The discharge tube of a laboratory dispenser ends pointing straight down and needs a narrow outlet that directs the liquid into a vessel. The tube is FEP, 6 mm outside and 4 mm bore; a guide eye 6.8 mm wide, open at the back, holds it and reaches 2 mm below its end. The outlet may hang at most 30 mm below the tube's end, must leave a passage of at least 2 mm, and has to stay on when a blocked outlet raises the pressure to 2.5 bar. It meets dilute acids, alkalis and alcohols and is steamed at 121 °C. Production is 20,000 a year.

A separate moulded tip avoids having to shape the end of the tube. PP stands the liquids and steam, and a split mould forms the outside, barb included, while one pin forms the bore.

The bore is 2.0 mm at the outlet and widens to 2.3 mm at the top, so the pin draws out upward. Outside, the tip tapers from 5.8 mm at the tube to about 4 mm at its mouth. It clears the eye by 0.5 mm a side and hangs 16 mm below the tube.

A 7 mm nipple goes up into the tube. Its land and barb are 4.5 mm across and stretch the 4 mm bore by 0.5 mm. At 2.5 bar the liquid pushes the tip off with 0.25 × π/4 × 4.5² = 4 N. The barb's hold must be proved by a pull test, also after steaming.

CAD program (CadQuery, mm):

```python
"""Tip."""

import cadquery as cq

NIPPLE_L = 7
BARB = 0.25
BARB_LAND = 2.5
BARB_BACK = 4.5
BARB_CREST = 5
SPOUT_TUBE = (6, 4)
TIP_D = 5.8
TIP_L = 16


def section(*points):
    """A closed outline from (radius, height) points; a third number rounds that corner."""
    outline = [point[:2] for point in points]
    sketch = cq.Sketch().polygon(outline + outline[:1])
    for x, y, radius in [point for point in points if len(point) == 3]:
        sketch = sketch.reset().vertices(cq.selectors.NearestToPointSelector((x, y, 0))).fillet(radius)
    return sketch.reset()


def nipple_outline(start, tube):
    """A land that keeps the tube square, a neck and a barb."""
    r, crest = tube[1] / 2, tube[1] / 2 + BARB
    return [(radius, start + z) for radius, z in ((crest, 0), (crest, BARB_LAND), (r, BARB_LAND), (r, BARB_BACK), (crest, BARB_BACK), (crest, BARB_CREST), (r - 0.2, NIPPLE_L))]


r = TIP_D / 2
profile = section((1, -TIP_L), (2.05, -TIP_L, 0.5), (r - 0.1, -6, 20), (r, 0), *nipple_outline(0, SPOUT_TUBE), (1.15, NIPPLE_L))

result = cq.Workplane("XZ").placeSketch(profile).revolve(360, (0, 0, 0), (0, 1, 0))
```
